A plug-in controller without a fan needs the upper half of its case, which also spreads 10 W of heat indoors; 50,000 are made a year. Taking the middle of the front panel's lower front edge as datum (mm; x right, y back, z up), the base's side walls lie between x ±51 and ±52, with tops at z 38 as far as y 18.8, 32.7 as far as y 32.3 and 15.2 as far as y 197; M3 countersunk screws come in through them at z 11, y 39, 113 and 187, and two more go down at x/y −15/13.5 and 39.7/13.5 into a flange at z 39.5. The panel's back is at y 6, and its two hooks, 7.2 wide at x −36.3 and 29.3, rise to z 40.5 between y 8.3 and 10.6 and must be held tight; inside stand a jack (to y 27, z 31.3) and a connector (to y 207, z 19.1), and beyond y 36 the shelf leaves only z 23. In front, the case's upper side edges must keep down to z 38 to clear the shelf's rails, and the right corner, from x 44.9 outward and as far as y 13, stays open over a latch.

The room above sets a step, so one sheet runs back as a roof at z 40.5, folds down at y 31.5 behind the jack, and carries on as a low roof at z 20.5. Galvanised steel 1 mm thick, from a progressive die, screens the circuit and spreads its heat.

The flanges step inside the base's walls with 0.1 mm of play a side, so the outside stays flush at 104 mm. Their threads are drawn collars: 1 mm of sheet plus 1.1 of collar gives 2.1 mm, about four turns of M3, where the bare sheet would give two. In front, the roof's side edges joggle down 2.5 mm to meet the wall tops at z 38.

Two slots, 7.6 x 2.8, drop over the panel's hooks; their front edges at y 8.1 bear on the hooks' sloping faces and pull the panel back. The roof runs on past the side flanges to y 204, over the connector.

CAD program (FreeCAD, mm):

```python
"""Cover."""

import FreeCAD as App
import Part
from FreeCAD import Vector
from math import cos, radians, tan

T, BEND_R, CORNER_R, RELIEF = 1.0, 0.8, 0.5, 0.6
BEND = BEND_R + T  # what a square bend takes from an outside size
CASE_W = 104
CASE_TOP = 40.5
LOW_TOP = 20.5
STEP_X = 43.8
STEP_Y = 31.5
COVER_END = 204
WALL_END = 197
LEDGE_X = 46.2
LEDGE_ANGLE = 60
SHOULDER = 38
LAP_DROP = 2.7
LAP_ANGLE = 30
LAP_PLAY = 0.1
FLANGE_H = 14
WING_Y, WING_H = 19, 7.5  # short flanges of the tall part
NOTCH_Y = 13  # open corner of the cover, over the latch
TOP_SCREWS = [(-15, 13.5), (39.7, 13.5)]
SIDE_SCREW_Z, SIDE_SCREW_YS = 11, (39, 113, 187)
M3 = 3
CSK_D = 5.5
CSK_HOLE = 4.1
COLLAR_H = 1.1
SIDE = CASE_W / 2
FLAT_X = LEDGE_X - (BEND_R + T / 2) * tan(radians(LEDGE_ANGLE / 2))
LAP_X = SIDE - T - LAP_PLAY
PANEL_H = 41.5
PANEL_D = 6
PLAY = 0.2
STACK = 0.3
LUG_W = 7.2
HOOK_XS, HOOK_Y, HOOK_L = (-36.3, 29.3), 8.3, 2.3


def front(y):
    """The plane at depth y, seen from the front."""
    return App.Placement(Vector(0, y, 0), App.Rotation(Vector(1, 0, 0), 90))


def both_sides(half):
    return [(-x, z) for x, z in reversed(half)] + half


def mirrored(shape):
    return shape.mirror(Vector(0, 0, 0), Vector(1, 0, 0))


def pair(shape):
    return shape.fuse(mirrored(shape))


def bent(plane, middle, thickness=T, r=BEND_R):
    """The section of a sheet that is bent at the corners of its middle line."""
    points = [Vector(x, y, 0) for x, y in middle]
    runs = [(b - a).normalize() for a, b in zip(points, points[1:])]
    middle_r = r + thickness / 2
    sides = []
    for d in (thickness / 2, -thickness / 2):
        shifts = [Vector(-u.y, u.x, 0) * d for u in runs]
        side = [points[0] + shifts[0]]
        for b, u, v, m, n in zip(points[1:], runs, runs[1:], shifts, shifts[1:]):
            half = u.getAngle(v) / 2
            inward = (v - u).normalize()
            center = b + inward * (middle_r / cos(half))
            start = b - u * (middle_r * tan(half)) + m
            end = b + v * (middle_r * tan(half)) + n
            side += [start, center - inward * (start - center).Length, end]
        side.append(points[-1] + shifts[-1])
        sides.append(side)
    left, right = sides[0], sides[1][::-1]
    edges = []
    for side, following in ((left, right), (right, left)):
        for i in range(0, len(side) - 2, 3):
            edges.append(Part.LineSegment(side[i], side[i + 1]).toShape())
            edges.append(Part.Arc(side[i + 1], side[i + 2], side[i + 3]).toShape())
        edges.append(Part.LineSegment(side[-2], side[-1]).toShape())
        edges.append(Part.LineSegment(side[-1], following[0]).toShape())
    section = Part.Face(Part.Wire(edges))
    section.Placement = plane
    return section


def outline(corners, height, r=CORNER_R):
    """A punch of the given outline, with round corners."""
    wire = Part.makePolygon([Vector(x, y, 0) for x, y in corners + corners[:1]])
    punch = Part.Face(wire).extrude(Vector(0, 0, height))
    upright = [e for e in punch.Edges if abs(e.Vertexes[0].Z - e.Vertexes[-1].Z) > height / 2]
    return punch.makeFillet(r, upright)


def window(x0, x1, y0, y1, height, r=CORNER_R):
    return outline([(x0, y0), (x1, y0), (x1, y1), (x0, y1)], height, r)


def ledge(z, edge_z):
    """Middle line from a flat at height z over the joggled edge to the side wall."""
    return [(LEDGE_X, z), (LEDGE_X + abs(edge_z - z) / tan(radians(LEDGE_ANGLE)), edge_z), (SIDE - T / 2, edge_z)]


def lap(top, height):
    """Middle line of a cover flange that steps inside the base's wall."""
    x, z, step = SIDE - T / 2, top - T / 2 - LAP_DROP, T + LAP_PLAY
    return [(x, z), (x - step, z - step / tan(radians(LAP_ANGLE))), (x - step, top - height)]


top, low, inner = CASE_TOP - T / 2, LOW_TOP - T / 2, SIDE - T - PLAY
relief_x, flange_start, flange_end = SIDE - BEND - RELIEF, STEP_Y + BEND_R + RELIEF, WALL_END - 1

tall = bent(
    front(PANEL_D), both_sides(ledge(top, SHOULDER - T / 2) + lap(SHOULDER, WING_H))
).extrude(Vector(0, STEP_Y - T - PLAY - PANEL_D, 0))
wing_reliefs = pair(window(relief_x, SIDE + 1, 0, WING_Y, PANEL_H))
step_relief = window(-STEP_X - T, STEP_X + T, STEP_Y - BEND - RELIEF, STEP_Y, PANEL_H)
shoulders = pair(  # the shoulders reach the base's walls
    window(relief_x - 1, inner, PANEL_D, WING_Y - 1.2, T)
).translated(Vector(0, 0, SHOULDER - T))
tall = tall.cut(wing_reliefs).cut(step_relief).fuse(shoulders)
notch = window(FLAT_X - RELIEF, SIDE, 0, NOTCH_Y, PANEL_H)
tall = tall.cut(notch)
for x in HOOK_XS:
    slot = window(x - LUG_W / 2 - PLAY, x + LUG_W / 2 + PLAY, HOOK_Y - PLAY, HOOK_Y + HOOK_L + STACK, PANEL_H)
    tall = tall.cut(slot)
for x, y in TOP_SCREWS:
    tall = tall.cut(Part.makeCylinder(CSK_HOLE / 2, PANEL_H, Vector(x, y, 0)))
    tall = tall.cut(Part.makeCone(0, CSK_D / 2, CSK_D / 2, Vector(x, y, CASE_TOP - CSK_D / 2)))

step = bent(
    App.Placement(Vector(-inner, 0, 0), App.Rotation(Vector(1, 1, 1), 120)),
    [(STEP_Y - BEND - RELIEF, top), (STEP_Y - T / 2, top), (STEP_Y - T / 2, low), (flange_start, low)],
).extrude(Vector(2 * inner, 0, 0))
for corner in (
    window(STEP_X, SIDE, SHOULDER, PANEL_H, 10),
    window(relief_x, SIDE, 0, LOW_TOP + BEND_R + RELIEF, 10),
):
    corners = pair(corner)
    corners.Placement = front(flange_start)
    step = step.cut(corners)

# low part
cover = bent(
    front(flange_start), both_sides([(SIDE - T / 2, low)] + lap(LOW_TOP, FLANGE_H))
).extrude(Vector(0, flange_end - flange_start, 0))
roof = outline(  # roof over the backplane connector
    both_sides(
        [(relief_x, flange_end - 2), (relief_x, flange_end + 1.5), (SIDE, flange_end + 1.5), (SIDE, COVER_END)]
    ),
    T,
).translated(Vector(0, 0, LOW_TOP - T))
cover = cover.fuse(roof).fuse(step).fuse(tall)

for y in SIDE_SCREW_YS:
    collar = Part.makeCylinder(
        (M3 + T) / 2, COLLAR_H, Vector(LAP_X - T - COLLAR_H, y, SIDE_SCREW_Z), Vector(1, 0, 0)
    )
    bore = Part.makeCylinder(M3 / 2, CASE_W, Vector(-SIDE, y, SIDE_SCREW_Z), Vector(1, 0, 0))
    cover = cover.fuse(collar).fuse(mirrored(collar)).cut(bore)

result = cover.removeSplitter()
Part.show(result)
```
